The motor of our lift hangs under the column's foot and drives the screw above through a coupling. This piece joins motor and foot and keeps them in line.

The foot's underside is the datum plane. Round the motor's axis the foot has a 36 mm hole, and four M4 screws come down through it on a 50 mm circle, reaching 7 mm below. The motor is 80 mm across. At its front it has a 62 mm spigot, 1.5 mm high, and four M3 screws on a 71 mm circle, at 45° to the M4 ones, which reach 5 mm past its face. A 16 mm shaft turns in the middle. The deck has an 82 mm hole here.

Thrust is taken elsewhere. This piece sees the motor's weight and 0.93 N m. Make 100 a year.

The load is small: 0.93 / 0.025 / 4 is only 9 N on each M4 screw. What matters is that shaft and screw line up, so the piece is turned, with a round locating feature on each face.

On top, a pilot 2 mm high fits the foot's 36 mm hole. Underneath, a 62 mm recess takes the motor's spigot. It is 2 mm deep, so the motor bears on its outer face and not on the spigot's end. A 20 mm bore leaves 2 mm round the shaft.

The disc is 80 mm across, like the motor, and passes the deck's hole. It is 12 mm thick, which leaves 10 mm of thread for the M4 screws above the recess. Both sets of threads go right through and are drilled in a jig. I use 6061 bar for its low weight and easy turning.

CAD program (build123d, mm):

```python
"""Lift flange, on the motor's axis with z up. The foot's underside is z = -15, and the motor's face is z = -27."""

import math
from collections import namedtuple
from functools import cache
from build123d import *

LEAD_IN = -0.5  # a negative corner size is a chamfer
ADD = Mode.ADD
CUT = Mode.SUBTRACT
X, Y, Z = Vector(1, 0, 0), Vector(0, 1, 0), Vector(0, 0, 1)
WAYS = {"X": X, "Y": Y, "Z": Z}


def across(axis, at):
    """The sketch plane square to an axis; its coordinates are the other two, in the order x, y, z."""
    return {"X": Plane.YZ.offset(at), "Y": Plane.XZ.offset(-at), "Z": Plane.XY.offset(at)}[axis]


def polar(r, angle, centre=(0, 0)):
    return centre[0] + r * math.cos(math.radians(angle)), centre[1] + r * math.sin(math.radians(angle))


def ring(d, count, first=0, centre=(0, 0)):
    return [polar(d / 2, first + 360 * k / count, centre) for k in range(count)]


def joined(corners):
    """The face inside corners given as (start, middle of the arc or None, end)."""
    edges = []
    for (a, middle, b), after in zip(corners, corners[1:] + corners[:1]):
        if (b - a).length > 1e-6:
            edges.append(Edge.make_three_point_arc(a, middle, b) if middle is not None else Edge.make_line(a, b))
        if (after[0] - b).length > 1e-6:
            edges.append(Edge.make_line(b, after[0]))
    return Face(Wire(edges))


def outline(points):
    """A face through corners (u, v) or (u, v, radius)."""
    corners = []
    for before, here, after in zip(points[-1:] + points[:-1], points, points[1:] + points[:1]):
        p, r = Vector(*here[:2]), here[2] if len(here) > 2 else 0
        a, b = (Vector(*before[:2]) - p).normalized(), (Vector(*after[:2]) - p).normalized()
        half = math.radians(a.get_angle(b)) / 2
        run = r / math.tan(half) if r > 0 else -r
        corners.append((p + a * run, p + (a + b).normalized() * (r / math.sin(half) - r) if r > 0 else None, p + b * run))
    return joined(corners)


def turned(profile, mode=ADD, at=Location()):
    """Revolves a half section of corners (radius, z) about the z axis of at."""
    with BuildSketch(Plane(at * Plane.XZ.location)) as sketch:
        add(outline(profile))
    revolve(sketch.sketch, Axis.Z.located(at), mode=mode)


def spots(face, at, points):
    """Places for holes and screws on a face that looks along "+X", "-Z" and so on; each has its z out of the face."""
    out = WAYS[face[1]] * (1 if face[0] == "+" else -1)
    return [Plane(across(face[1], at).from_local_coords(p[:2]), z_dir=out).location for p in points]


def hole(places, profile):
    tool = Solid.revolve(Plane.XZ * outline([(0, profile[0][1]), *profile, (0, profile[-1][1])]), 360, Axis.Z)
    add([p * tool for p in places], mode=CUT)


def drill(places, d, depth, above=0):
    hole(places, [(d / 2, above), (d / 2, -depth)])


Size = namedtuple("Size", "d length flange bolts screw spigot race stator rotor tie torque rated peak speed")  # of the motor; only d, its diameter, and spigot are used here
LARGE = Size(80, 78, 54, 46, 4, 62, 50, 60, 33, 40, 0.62, 26, 61, 180)
REDUCER_END = -27


def tie_holes(s, z):
    return spots("-Z", z, ring(s.d - 9, 4, 45))


LIFT_FACE = -15
LIFT_PILOT = 36
LIFT_BOLTS = ring(50, 4, 0)


@cache
def make_lift_flange():
    s = LARGE
    with BuildPart() as flange:
        turned([(10, LIFT_FACE + 2), (LIFT_PILOT / 2 - 0.01, LIFT_FACE + 2, LEAD_IN), (LIFT_PILOT / 2 - 0.01, LIFT_FACE), (s.d / 2, LIFT_FACE, LEAD_IN), (s.d / 2, REDUCER_END, LEAD_IN),
                (s.spigot / 2, REDUCER_END, LEAD_IN), (s.spigot / 2, REDUCER_END + 2), (10, REDUCER_END + 2)])
        drill(tie_holes(s, REDUCER_END), 3, LIFT_FACE - REDUCER_END)
        drill(spots("+Z", LIFT_FACE, LIFT_BOLTS), 4, LIFT_FACE - REDUCER_END - 2)
    return flange.part


result = make_lift_flange()
```
